A sliding block presses a peristaltic pump's tube onto its rollers, and rises 20 mm to release it. Datum: rotor axis (x, y) and the front of the head's fixed 3 mm wall, depth forward.

- Three 16 mm rollers on a 15 mm radius, 120° apart, depth 0.5 to 18. The tube is squeezed to 2.6 mm, and one roller must always seal.
- Guide slots in the wall have outer flanks at x ±40.05. Plates behind the wall, screwed to the block through 7.6 mm slots at x ±29.5, y 19 and 30, hold it back.
- A 7.95 mm shaft at y 42.5 pulls it down with 120 N. A 6 mm lever through the shaft's 10 mm hub, depth 11.7, must stop 2° below level on either side.
- At each flank a tube clamp, 13.6 wide about depth 9.3, outer face x 41.05, slides 11.5 mm against a spring ending at y 35.5; a thumb works it from outside.
- A cover, screwed to the block's front at depth 18 in line with the plates' screws, carries the shaft's front end and closes the clamps' channels.
- Ethanol wipes; 2,000 a year.

So many guides and channels in one piece call for a moulding, and the squeeze calls for accuracy that a mould does not give. I mould PPS-GF40 with 0.3 mm of stock, then cut the track, the rib flanks and the shaft's bore in one set-up.

The track's radius is 15 + 8 + 2.6 = 25.6 mm. It spans about 126 degrees after its ends are rounded, over the 120 between rollers.

Two ribs, 31 mm long, run in the wall's slots with their flanks 80 mm apart. Four 7 mm bosses pass through the wall and end 0.1 mm behind it, so the plates slide without clamping.

The lever's way has its floor at y 37.9. Two degrees down, the lever's underside at the block's edge is at 42.5 − 3 − 44 × tan 2° = 38.0, so it lands there, on either side.

Each flank has a channel for the clamp and a window for the thumb piece, whose ends limit the travel. Hollows with ribs keep the walls near 2.6 mm.

The model, in FreeCAD:

```python
"""Pressure block. The pressure block: track, guide ribs, retainer channels, and the rear fin beside the lever. The front of the head's fixed wall is at z = 24."""

import FreeCAD as App
import Part
from FreeCAD import Vector
from math import cos, radians, sin, sqrt, tan

DRAFT, WALL, PLAY = 0.5, 2.6, 0.2
STOCK, RUNNING, GLIDE = 0.3, 0.05, 0.1  # left on moulded faces that are milled; play of milled faces; of the block before and behind the head's fixed wall
HALF = 44
TOP = 77.5
SHOULDER = 56
CROWN = (28, 74.5)
SEAM = 24
FIN = 31
FACE_SEAM = 42
BACK_WALL = SEAM - 3
GABLE_Y = 0.4
TUBE_Z = 33.3
PILOT, BOSS = 2.6, 7  # for screws that form their thread
ROLLER_D = 16
ROLLER_R = 15
SQUEEZED = 2.6  # 0.8 of two tube walls of 1.6; the play of guides and journals adds 0.1 under load
TRACK_R, WRAP = ROLLER_R + ROLLER_D / 2 + SQUEEZED, 130  # one roller always seals; 4.3 ml a turn with a bore of 7.9
CAM_Y = 42.5
CAM_BORE = 8
HUB = 10
JOURNAL = CAM_BORE - RUNNING
STOP_Y = 38
RIB_X = 40
RIB_Y = (2, 33)
RIB_W = 3
GUIDE_X = 29.5
GUIDE_Y = (19, 30)
GUIDES = [(s * GUIDE_X, y) for s in (1, -1) for y in GUIDE_Y]
CHANNEL = (34.2, HALF - WALL)
BLADE_W = 13.6
LIFT = 11.5
SPRING_Y = (10, STOP_Y - 2.5)
PAD, PAD_Y, PAD_SINK, TONGUE, TONGUE_Y = (8.8, 19.2), 14.3, 0.5, (6, 3), 8.5


# An outline is a list of corners [point] and arcs [start, middle, end], anticlockwise, joined by straight lines.


def corners(*points):
    return [[Vector(x, y, 0)] for x, y in points]


def rectangle(left, low, right, high):
    return corners((left, low), (right, low), (right, high), (left, high))


def arc(centre, r, a, b):
    """An arc between the directions a and b from its centre."""
    return [centre + a * r, centre + (a + b).normalize() * r, centre + b * r]


def mirrored(outline):
    return [[Vector(-p.x, p.y, 0) for p in node[::-1]] for node in outline[::-1]]


def at_distance(start, along, centre, r):
    """The point ahead on a line that lies r from the centre."""
    near = start - centre
    d = near.dot(along)
    return start + along * (sqrt(d * d - near.dot(near) + r * r) - d)


def closed(outline, z):
    edges = []
    for node, after in zip(outline, outline[1:] + outline[:1]):
        if len(node) == 3:
            edges.append(Part.Arc(*node).toShape())
        if (after[0] - node[-1]).Length > 1e-6:
            edges.append(Part.LineSegment(node[-1], after[0]).toShape())
    return Part.Wire(edges).translated(Vector(0, 0, z))


def shrunk(outline, by):
    inner = []
    for before, node, after in zip(outline[-1:] + outline[:-1], outline, outline[1:] + outline[:1]):
        if len(node) == 3:
            centre = Part.Arc(*node).toShape().Curve.Center
            convex = (node[1] - node[0]).cross(node[2] - node[1]).z > 0
            inner.append([p + (centre - p).normalize() * (by if convex else -by) for p in node])
        else:
            a, b = (node[0] - before[-1]).normalize(), (after[0] - node[0]).normalize()
            inner.append([node[0] + Vector(-a.y - b.y, a.x + b.x, 0) * (by / (1 + a.dot(b)))])
    return inner


def drafted(outline, start, end, draft=DRAFT):
    """A prism along z, narrower by the draft toward its end."""
    inset = abs(end - start) * tan(radians(draft))
    return Part.makeLoft([closed(outline, start), closed(shrunk(outline, inset), end)], True, True)


def pins(spots, d, root, tip, draft=DRAFT):
    """Round bosses or holes along z, d across at the root and narrower by the draft toward the tip."""
    high = abs(tip - root)
    return [
        Part.makeCone(d / 2, d / 2 - high * tan(radians(draft)), high, Vector(x, y, root), Vector(0, 0, tip - root))
        for x, y in spots
    ]


def head_outline(inset=0):
    """The head's edge, from the right flank over the top to the left flank."""
    shoulder, crown = Vector(HALF, SHOULDER, 0), Vector(CROWN[0], CROWN[1], 0)
    slope = (crown - shoulder).normalize()
    flank, out = Vector(1, 0, 0), Vector(slope.y, -slope.x, 0)
    rise = TOP - CROWN[1]
    top_r = (CROWN[0] ** 2 + rise**2) / (2 * rise)
    top_centre = Vector(0, TOP - top_r, 0)
    low = shoulder - (flank + out) * (11 / (1 + flank.dot(out)))
    high = at_distance(low, slope, top_centre, top_r - 11)
    up = (high - top_centre).normalize()
    right = [arc(low, 11 - inset, flank, out), arc(high, 11 - inset, out, up)]
    left = mirrored(right)
    return right + [[right[-1][-1], Vector(0, TOP - inset, 0), left[0][0]]] + left


def under_block(grow):
    """The edge of what lies under the block, from left to right: the track, and the flares that lead the tube out to either side."""
    r, a = TRACK_R + grow, radians(WRAP / 2)
    end = Vector(r * sin(a), r * cos(a), 0)
    flare = Vector(CHANNEL[0], 9 + grow, 0)
    along = (flare - end).normalize()
    up = Vector(-along.y, along.x, 0)
    centre = at_distance(end + up * (4 - grow), along, Vector(0, 0, 0), r + 4 - grow)
    right = [arc(centre, 4 - grow, (centre * -1).normalize(), up * -1), [flare]] + corners((CHANNEL[1] - 1, GABLE_Y))
    left = mirrored(right)
    return left + [[left[-1][-1], Vector(0, r, 0), right[0][0]]] + right


def pad_way():
    """The recess in which a thumb pad slides, and the window whose ends stop its tongue."""
    flank = HALF - PAD_SINK
    wide, high = PAD[0] + 2 * PLAY, PAD[1] + LIFT + 3 * PLAY
    way = Part.makeBox(30, high, wide, Vector(flank, PAD_Y + LIFT / 2 - high / 2, TUBE_Z - wide / 2))
    way = way.makeFillet(2 + PLAY, [e for e in way.Edges if e.BoundBox.XLength > 1])
    wide, deep = TONGUE[0] + 0.3, WALL - 0.2
    window = Part.makeBox(deep, TONGUE[1] + LIFT, wide, Vector(flank - deep, TONGUE_Y - TONGUE[1] / 2, TUBE_Z - wide / 2))
    return way.fuse(window)


def both_sides(shape):
    return [shape, shape.mirror(Vector(0, 0, 0), Vector(1, 0, 0))]


BLOCK_REAR, BOSS_END = SEAM + GLIDE, BACK_WALL - GLIDE

rear, floor = BLOCK_REAR, SPRING_Y[1]
foot = [arc(Vector(HALF - 0.1 - 0.8, GABLE_Y + 0.8, 0), 0.8, Vector(0, -1, 0), Vector(1, 0, 0))]
block = drafted(foot + head_outline(0.1) + mirrored(foot) + under_block(-STOCK), rear, FACE_SEAM)

# the lever's way; its floor is the stop at both ends
block = block.cut(drafted(rectangle(-1.5 * HALF, STOP_Y - 0.1, 1.5 * HALF, STOP_Y - 0.1 + TOP), FACE_SEAM, FIN))
block = block.cut(pins([(0, CAM_Y)], HUB + 1, FACE_SEAM, FIN))

inner, outer = CHANNEL  # the outer wall's edge slopes as the tube does
channel = corners((inner, GABLE_Y - 1), (outer + 3, GABLE_Y - 1), (outer, GABLE_Y + 1.2), (outer, floor), (inner, floor))
block = block.cut([drafted(side, FACE_SEAM, TUBE_Z - BLADE_W / 2 - PLAY) for side in (channel, mirrored(channel))])

# pockets in the face, between the track, the guides' bosses and three webs
end = rear + WALL
pockets = drafted(under_block(3)[1:-1] + corners((inner, TOP), (-inner, TOP)), FACE_SEAM, end)
pockets = pockets.common(drafted(rectangle(2 - inner, 0, inner - 2, floor), FACE_SEAM, end))
webs = [drafted(rectangle(x - 1, 0, x + 1, TOP), FACE_SEAM, end, -DRAFT) for x in (-14, 0, 14)]
pockets = pockets.cut(webs + pins(GUIDES, BOSS - 0.2, FACE_SEAM, end, -DRAFT))
block = block.cut(pockets)

# pockets in the fin's rear, around the cam's journal and between two webs
end = FIN - WALL
pockets = drafted(corners((HALF - WALL, STOP_Y)) + head_outline(WALL) + corners((WALL - HALF, STOP_Y)), rear, end)
webs = [drafted(rectangle(x - 0.8, 0, x + 0.8, TOP), rear, end, -DRAFT) for x in (-20, 20)]
pockets = pockets.cut(webs + pins([(0, CAM_Y)], JOURNAL + 2 * WALL, rear, end, -DRAFT))
block = block.cut(pockets)

# guide ribs, their outer sides milled flat
x, r = RIB_X + STOCK - RIB_W / 2, RIB_W / 2
rib = drafted(
    [
        arc(Vector(x, RIB_Y[0] + r, 0), r, Vector(-1, 0, 0), Vector(0.96, -0.28, 0)),
        arc(Vector(x, RIB_Y[1] - r, 0), r, Vector(0.96, 0.28, 0), Vector(-1, 0, 0)),
    ],
    rear,
    BACK_WALL,
)
rib = rib.cut(Part.makeBox(2, 2 * STOP_Y, SEAM, Vector(RIB_X, -STOP_Y, rear - SEAM)))
block = block.fuse(both_sides(rib) + pins(GUIDES, BOSS, rear, BOSS_END))

block = block.cut(pins(GUIDES, PILOT, BOSS_END, FIN - 1) + pins(GUIDES, PILOT, FACE_SEAM, FIN + 2))
block = block.cut(Part.makeCylinder(CAM_BORE / 2, FIN - rear, Vector(0, CAM_Y, rear)))
block = block.cut(both_sides(pad_way()))
block = block.cut(Part.makeCylinder(TRACK_R, FACE_SEAM - rear, Vector(0, 0, rear)))

result = block.removeSplitter()
Part.show(result)
```
